The mirror box of a telescope is open along its sloping back. Design the cover that closes it for good and keeps the mirror pressed on its seats.

- Opening: 26.6 mm wide at one end and, with the box's draft, 27.4 mm at the other; 57.2 mm long at the outside. Both ends slope inward at about 45°, so it is 53.1 mm long at a depth of 2 mm.
- A ledge about 1 mm wide runs along both long sides at that depth; the ends have none. The box's back is drafted too and falls by about 0.15 mm toward the long sides, so the rim there is only 1.85 mm above the ledge. The cover mustn't stand proud.
- Mirror: 2 mm thick, its back 1.3 mm below the ledge. A foam pad, 24 × 18 mm and 2 mm thick when free, sticks to mirror and cover.
- The mirror's centre lies 6.3 mm from the opening's middle, toward the narrow end.
- No light or dust may get in; nobody needs to open it again.
- 100,000 a year.

Since it is never reopened, the cover needs no screws: a flat ABS plate cemented onto the ledges and along both ends. ABS cements well and moulds as a simple plate.

It is 1.8 mm thick, and so lies just below the rim all round. At 2 mm it would be flush at the middle of the ends but stand about 0.15 mm proud along the long sides. With its inner face on the ledge, the foam has 1.3 mm left of its 2 mm. The 0.7 mm squeeze holds the mirror on its seats and takes up small errors in thickness.

Square ends would either foul the sloping walls or leave wedge-shaped gaps for light. The ends are bevelled at 45° instead: the plate is 52.9 mm long inside and 55.7 mm outside. That leaves about 0.1 mm at each end, which the cement fills. The length includes 0.5 mm at the wide end, where the box's draft leans the wall away. Without it the plate would miss the opening's length at the ledges by about 0.7 mm, and no ledge backs the ends, so light and dust would get in there. The last 0.4 mm of the edge is upright, which avoids a feather edge. The plate widens with the opening, from 26.4 mm at the narrow end to 27.2 mm at the wide one, which keeps the play for cement at 0.2 mm and the lap on each ledge at 0.8 mm or more. If it were 26.4 mm wide all along, it would have 1 mm of play at the wide end. There it would lap each ledge by 0.5 mm if set in the middle, but pushed to one side it would leave the other ledge bare and let in light.

The model, in CadQuery:

```python
"""Diagonal lid. Its ends are bevelled to lie against the housing's walls.

The origin is on the inner face, over the mirror's centre; z points out of
the box and -x to the opening's narrow end.
"""

from math import sqrt
import cadquery as cq

PLAY = 0.2
PRISM_FRONT = 22.5
PRISM_TOP = 14
PRISM_LEG = 44
PRISM_WALL = 2
LID_W = 26.4  # at the narrow end
LID_W_WIDE = 27.2  # the opening widens with the box's draft
LID_T = 1.8  # stays below the rim along the long sides
LID_EXTRA = 0.5  # length at the wide end, where the draft leans the wall away
LEDGE = 2  # depth of the ledges
PRISM_MID = (PRISM_FRONT - PRISM_TOP) / sqrt(2)

reach = PRISM_LEG / sqrt(2) - PRISM_WALL * sqrt(2) - LEDGE - PLAY / 2

# the plate's outline from above, drawn a little past its ends
narrow = PRISM_MID - reach - LEDGE
wide = PRISM_MID + reach + LID_EXTRA + LEDGE
plan = (
    cq.Workplane("XY")
    .polyline([
        (narrow, -LID_W / 2),
        (wide, -LID_W_WIDE / 2),
        (wide, LID_W_WIDE / 2),
        (narrow, LID_W / 2),
    ])
    .close()
    .extrude(LEDGE, both=True)
)

result = (
    cq.Workplane("XZ")
    .polyline([
        (PRISM_MID + way * (reach + rise), z)
        for way, rise, z in (
            (1, LID_EXTRA, 0),
            (1, LID_EXTRA + 1.4, 1.4),
            (1, LID_EXTRA + 1.4, LID_T),
            (-1, 1.4, LID_T),
            (-1, 1.4, 1.4),
            (-1, 0, 0),
        )
    ])
    .close()
    .extrude(LID_W, both=True)
    .intersect(plan)
)
```
